This is the rear floor of a spraying drone's frame; it ties beams, corner blocks and legs together from below. Coordinates are in mm from the aircraft's middle, y rearward, all mirrored in x. M5 screws: side beam x 172.5, y 106, 134, 158, 168; cross beam x 60 and 120, y 283; corner block (214, 190), (170, 234), (235, 211), (191, 255); leg (154, 185), (154, 203), (170, 194). Under each leg's holes lies a 5 mm aluminium plate, held also by the screws at y 158 and 168 and at (214, 190) and (170, 234); it takes the leg's moment to the beam and the block. Dowels of 6 mm: (172.5, 143), (225, 201), (181, 245). A busbar tray needs M4 at (124, 392), and a fuse, on the left (+x) only, M3 at (94, 338) and (116, 338). A battery 260 mm wide passes through from y 148 to 266. Its two guides, from y 182 to 232, pass through beside it and reach out to x 133.7. The cover's wall runs from (176, 294) to (152, 448), leans in 2°, and has two M4 screws 23 mm above the floor, 39 and 61 mm along it from (176, 294). Each block puts 3.8 kN into the floor's plane. Outdoors; 500 a year.

The arms' load lies in the plane, and the leg plates take the legs' moment, so a flat sheet is the right form. I take 5052-H32, 2.5 mm thick, which resists corrosion and bends at a radius equal to its thickness.

The dowels carry the arm's force. With two to a block, 3.8 kN bears on 2 × 6 × 2.5 = 30 mm², or 127 MPa. The side beam has only one, which takes the force's part along the beam; the arm stands at 45°, so that is 3.8 × cos 45° = 2.7 kN on 15 mm², or 179 MPa. This is the most, and it stays below the sheet's yield in bearing, about 220 MPa. Their holes are 6.1 mm, drilled in a jig; the screws have 5.5 mm holes and only clamp.

The bay for the battery is 268 mm wide and ends at y 268, which leaves the battery 4 mm at each side and 2 mm behind, and its guides 0.3 mm at their backs. It is open toward the front.

For the cover I bend up one tab a side, 52 mm long and 36 mm high, to 92° so that it lies flat against the leaning wall. Each has two holes for self-clinching M4 nuts, because nobody can hold a loose nut behind a closed cover.

The part in build123d (millimetres):

```python
"""Rear lower deck: the frame's rear floor. z is the height above the ground; the floor's top face lies at z = 463."""

import math
from collections import namedtuple
from build123d import *

UP, DOWN = (0, 0, 1), (0, 0, -1)
SIDES = (1, -1)
PITCH = {3: 0.5, 4: 0.7, 5: 0.8, 6: 1.0, 8: 1.25}  # ISO metric coarse
CLEAR = {3: 3.4, 4: 4.5, 5: 5.5, 6: 6.6}
CLINCH = {3: (4.2, 6.3, 1.5), 4: (5.4, 7.9, 2)}  # self-clinching nuts: hole, body, height
Drill = namedtuple("Drill", "at along d depth thread sink reamed", defaults=(0, 0, False))  # with a thread length, d is the thread's size


def sin(degrees):
    return math.sin(math.radians(degrees))


def cos(degrees):
    return math.cos(math.radians(degrees))


def tan(degrees):
    return math.tan(math.radians(degrees))


def paired(points):
    """Points and their mirror images across x = 0."""
    return [*points, *[(-x, *rest) for x, *rest in reversed(points) if x]]


FRAME_Z, FRAME_H, DECK_T = 496, 66, 2.5
BEAM_LOW = FRAME_Z - FRAME_H / 2
DECK_LOW = BEAM_LOW - DECK_T
BEAM_W = 25
BEAM_OUT = 185
BEAM_X = BEAM_OUT - BEAM_W / 2
BEAM_SCREWS_Y, CROSS_SCREWS_X = (106, 134, 158, 168), (-120, -60, 60, 120)
FRONT_CROSS_Y, REAR_CROSS_Y = -216, 283
DECK_START, BAY_HALF, BAY_FRONT, BAY_REAR = 98, 134, -203, 268
ROOT_Y, ARM_ANGLE = 205, 45  # where an arm's axis crosses the beam's outer face
BLOCK_L, BLOCK_HALF, BLOCK_TAIL = 50, 37, 45
BLOCK_SCREWS = [(x, y * 31) for x in (10, 40) for y in SIDES]
DOWEL_HOLE = 6.1
BEAM_DOWEL_Y = 143
BLOCK_DOWELS = [(25, y * 31) for y in SIDES]
LEG_TOP = (157, 190)
SKID_X = 296
SKID_CORNER = 420
SLEEVE_D = 38
SKID_Z = SLEEVE_D / 2
LEG_SCREWS = [(-6, 0), (10, 9), (10, -9)]
LEG_PLATE_T = 5
LEG_START = Vector(*LEG_TOP, DECK_LOW - LEG_PLATE_T)
LEG_RUN = Vector(SKID_X, SKID_CORNER, SKID_Z) - LEG_START
LEG_WAY = LEG_RUN.normalized()
LEG_SPLAY = math.degrees(math.acos(-LEG_WAY.Z))  # from upright
COVER_WALL, COVER_DRAFT, COVER_LOW, COVER_SCREW_Z = 2.5, 2, 474, 486
TAIL_PLAN = [(140, 272), (176, 294), (152, 448)]
TAIL_CORNERS = (30, 30, 70)
FLANGE_R = 2.5
FLANGE_H = 36
TERMINALS_X = range(15, 106, 15)
TRAY_Y = 392
TRAY_SCREWS = paired([(124, 0)])
FUSE_AT = (TERMINALS_X[-1], 338)
FUSE_SCREWS = paired([(11, 0)])


def facing(at, z_dir, x_dir=None):
    return Location(Plane(origin=at, z_dir=z_dir, x_dir=x_dir))


def spot(place, x=0, y=0, z=0):
    return (place * Pos(x, y, z)).position


def way(place, direction):
    return spot(place, *direction) - place.position


def drilled(holes):
    """Takes drilled, tapped and countersunk holes out of the part that is being built."""
    tools = []
    for h in holes:
        r = (h.d - PITCH[h.d] if h.thread else h.d) / 2
        side = [(r, h.depth), (0, h.depth + r * tan(31))]
        if h.thread:
            side = [(h.d / 2, h.thread), (r, h.thread), *side] if h.thread < h.depth else [(h.d / 2, h.depth), (0, h.depth)]
        mouth = [(h.sink / 2, 0), (h.d / 2, (h.sink - h.d) / 2)] if h.sink else [(h.d / 2, 0)]
        outline = Wire.make_polygon([(x, 0, z) for x, z in [(0, 0), *mouth, *side]])
        tools.append(Solid.revolve(Face(outline), 360, Axis.Z).moved(facing(h.at, h.along)))
    add(tools, mode=Mode.SUBTRACT)


def rounded(corners, radius=0):
    """A face through (x, y) or (x, y, radius) corners."""
    face = Face(Wire.make_polygon([c[:2] for c in corners]))
    for c in corners:
        if r := c[2] if len(c) > 2 else radius:
            face = face.fillet_2d(r, [face.vertices().sort_by_distance(c[:2])[0]])
    return face if face.normal_at().Z > 0 else -face


def arm_root(side, end):
    """Where an arm leaves the frame: x along the arm, z up. end: -1 at the front, 1 at the rear."""
    return facing((side * BEAM_OUT, end * ROOT_Y, FRAME_Z), UP, (side * cos(ARM_ANGLE), end * sin(ARM_ANGLE), 0))


def block_place(side, end):
    """The same, turned so that y points to the side that the arm folds to."""
    return arm_root(side, end) * Rot(0 if side != end else 180, 0, 0)


def on_blocks(points, end, sides=SIDES):
    return [tuple(spot(block_place(side, end), x, y))[:2] for side in sides for x, y in points]


def beam_screws(end):
    return paired([(BEAM_X, end * y) for y in BEAM_SCREWS_Y])


def cross_screws(end):
    return [(x, REAR_CROSS_Y if end > 0 else FRONT_CROSS_Y) for x in CROSS_SCREWS_X]


def deck_screws(end):
    """Where a pair of decks is screwed to the beams and the corner blocks."""
    return [*on_blocks(BLOCK_SCREWS, end), *beam_screws(end), *cross_screws(end)]


def deck_dowels(end, top=DECK_T):
    return [Drill((x, y, top), DOWN, DOWEL_HOLE, DECK_T + 1) for x, y in [*on_blocks(BLOCK_DOWELS, end), *paired([(BEAM_X, end * BEAM_DOWEL_Y)])]]


def deck_corners(end, beyond):
    """A deck's outline: round the bay, along the beam, round the corner block, then on as given."""
    block = [spot(block_place(1, end), BLOCK_L, k * BLOCK_HALF) for k in SIDES]
    shoulder = end * (abs(block[0].Y) - block[0].X + BEAM_OUT)
    bay = (BAY_HALF, BAY_REAR, 3) if end > 0 else (BAY_HALF, BAY_FRONT, 14)
    half = [bay, (BAY_HALF, end * DECK_START, 4), (BEAM_OUT, end * DECK_START, 4),
            (BEAM_OUT, end * (ROOT_Y - BLOCK_TAIL), 0),
            (BEAM_OUT + ROOT_Y - BLOCK_TAIL - abs(shoulder), end * (ROOT_Y - BLOCK_TAIL), 2),
            *[(p.X, p.Y, 2) for p in block], *beyond]
    return paired(half)


Flange = namedtuple("Flange", "start end angle height corner", defaults=(0,))


def skirt_flange(a, b, first, last, inset, angle=90 + COVER_DRAFT):
    """A flange of a lower deck behind the cover's wall from a to b."""
    a, b = Vector(*a), Vector(*b)
    along = (b - a).normalized()
    inward = Vector(-along.Y, along.X) * (COVER_WALL + inset + DECK_T + FLANGE_R)
    return Flange(a + along * first + inward, a + along * last + inward, angle, FLANGE_H)


def both_sides(flange):
    return [flange, flange._replace(start=Vector(-flange.end.X, flange.end.Y), end=Vector(-flange.start.X, flange.start.Y))]


def flange_place(flange):
    """On the flange's outer face, at the middle of its length and the height of the cover's screws: x along it, z outward."""
    along = (flange.end - flange.start).normalized()
    out = Vector(along.Y, -along.X)
    normal = out * sin(flange.angle) - Vector(UP) * cos(flange.angle)
    rise = out * cos(flange.angle) + Vector(UP) * sin(flange.angle)
    root = (flange.start + flange.end) / 2 + Vector(0, 0, BEAM_LOW + FLANGE_R) + normal * (FLANGE_R + DECK_T)
    return facing(root + rise * ((COVER_SCREW_Z - root.Z) / rise.Z), normal, along)


def bent_flange(flange, z, t, r):
    """The bend and the flange that rise from the edge of a sheet whose underside lies at z."""
    along = flange.end - flange.start
    with BuildSketch() as section:
        with Locations((0, r + t)):
            Circle(r + t)
            Circle(r, mode=Mode.SUBTRACT)
            Polygon((0, 0), *[(4 * (r + t) * sin(a), -4 * (r + t) * cos(a)) for a in (0, flange.angle / 2, flange.angle)], align=None, mode=Mode.INTERSECT)
        with Locations(Pos(0, r + t) * Rot(0, 0, flange.angle) * Pos(0, -r - t)):
            Rectangle(flange.height - r - t, t, align=Align.MIN)
    plane = Plane(origin=flange.start + Vector(0, 0, z), x_dir=(along.Y, -along.X, 0), z_dir=-along)
    bent = Solid.extrude((plane * section.sketch).face(), along)
    return bent.fillet(flange.corner, bent.edges().group_by(Axis.Z)[-1].sort_by(SortBy.LENGTH)[:2]) if flange.corner else bent


SKIRT_GAP = (BEAM_LOW + FLANGE_R - COVER_LOW) * tan(COVER_DRAFT)  # the cover leans in, and so touches the flange
TAIL_TABS = both_sides(skirt_flange(TAIL_PLAN[1], TAIL_PLAN[2], 24, 76, SKIRT_GAP))
COVER_SCREWS_X = (-11, 11)


def leg_socket_place(side, end):
    """On the leg plate's underside: z along the leg, upward; x in the upright plane through the leg."""
    down = Vector(side * LEG_WAY.X, end * LEG_WAY.Y, LEG_WAY.Z)
    return facing((side * LEG_TOP[0], end * LEG_TOP[1], LEG_START.Z), -down, Vector(UP) - down * down.Z)


LEG_FACE = Rot(0, LEG_SPLAY, 0)  # the socket's slanted face


def leg_screws(end, sides=SIDES):
    return [tuple(spot(leg_socket_place(side, end) * LEG_FACE, x, y))[:2] for side in sides for x, y in LEG_SCREWS]


def tab_holes(tabs):
    return [Drill(spot(flange_place(f), x), way(flange_place(f), DOWN), CLINCH[4][0], DECK_T + 1) for f in tabs for x in COVER_SCREWS_X]


def shifted(points, at):
    return [(at[0] + x, at[1] + y) for x, y in points]


def deck(end, beyond, holes=()):
    """The flat part of a deck. holes: (points, screw size)."""
    with BuildSketch() as flat:
        add(rounded(deck_corners(end, beyond)))
        for points, size in [(deck_screws(end), 5), *holes]:
            with Locations(*points):
                Circle(CLEAR[size] / 2, mode=Mode.SUBTRACT)
    return flat.sketch


def ends(*points):
    return [(p.X, p.Y, 0) for p in points]


def rear_lower_flat():
    tab = TAIL_TABS[0]
    holes = [(leg_screws(1), 5), (shifted(TRAY_SCREWS, (0, TRAY_Y)), 4), (shifted(FUSE_SCREWS, FUSE_AT), 3)]
    beyond = [(tab.start.X, TAIL_PLAN[1][1], 0), *ends(tab.start, tab.end), (TAIL_PLAN[2][0] - 4, TAIL_PLAN[2][1] - 4, TAIL_CORNERS[2] - 4)]
    return deck(1, beyond, holes)


REAR_LOWER_HOLES = [*tab_holes(TAIL_TABS), *deck_dowels(1, BEAM_LOW)]

with BuildPart() as plate:
    extrude(Plane.XY.offset(DECK_LOW) * rear_lower_flat(), DECK_T)
    add([bent_flange(f, DECK_LOW, DECK_T, FLANGE_R) for f in TAIL_TABS])
    drilled(REAR_LOWER_HOLES)

result = plate.part
```
